Between a rubber buffer and the thin steel cup behind it, a robot's shoulder stop needs a piece that joins the two. In a runaway the cup folds lengthwise and this piece must push it evenly.

Requirements, from the centre of the cup's mouth:
- Cup: 24 mm outside, 20.6 bore, of soft S235. No more than 6 mm of the bore may be filled, or too little wall is left to fold.
- Buffer: polyurethane block 34 × 26 mm, to be backed over its whole face; one central M6 screw, entering 10 mm.
- The cup's own M5 screw lies at the bottom of the bore. Its 4 mm hex key must reach it with this piece in place.
- At most 6 mm between cup and buffer.
- Force up to 56 kN, once.
- It must not drop off when the buffer is changed.
- 1,600 a year, two to a robot.

The cup has to fold while the cap stays flat, so the cap is C45, harder than the cup's S235.

Its plate is 34 × 26 × 5 mm, the buffer's own outline. At 56 kN the buffer presses with 56,000 / (34 × 26) = 63 MPa. The corners overhang the cup by about 9 mm and bend at roughly 220 MPa, which C45 bears.

A spigot 5 mm long and 20.68 across is pressed into the 20.6 bore. This holds the cap without a screw, centres it, and leaves the rest of the wall free. A chamfer starts it.

The M6 thread runs through plate and spigot, 10 mm in all. Its 5 mm core lets the 4 mm key pass, 4.6 across its corners, so one hole serves both screws. The cap is turned from bar, then the outline and thread are made on the mill.

CAD program (CadQuery, mm):

```python
"""J2 cup cap."""

import cadquery as cq

LEAD_IN = 0.5
CUSHION_W = 26
CUSHION_H = 34
CUP_BORE = 20.6
CUP_CAP_T = 5
CUP_CAP_SEAT = 5
CUP_CAP_D = CUP_BORE + 0.08
PAD_BOLT_D = 6

pilot = (
    cq.Workplane("XY")
    .circle(CUP_CAP_D / 2)
    .extrude(-CUP_CAP_SEAT)
    .faces("<Z")
    .edges()
    .chamfer(LEAD_IN)
)

result = (
    cq.Workplane("XY")
    .rect(CUSHION_W, CUSHION_H)
    .extrude(CUP_CAP_T)
    .edges("|Z")
    .fillet(2)
    .union(pilot)
    .faces(">Z")
    .workplane(origin=(0, 0, CUP_CAP_T))
    .hole(PAD_BOLT_D)
)
```
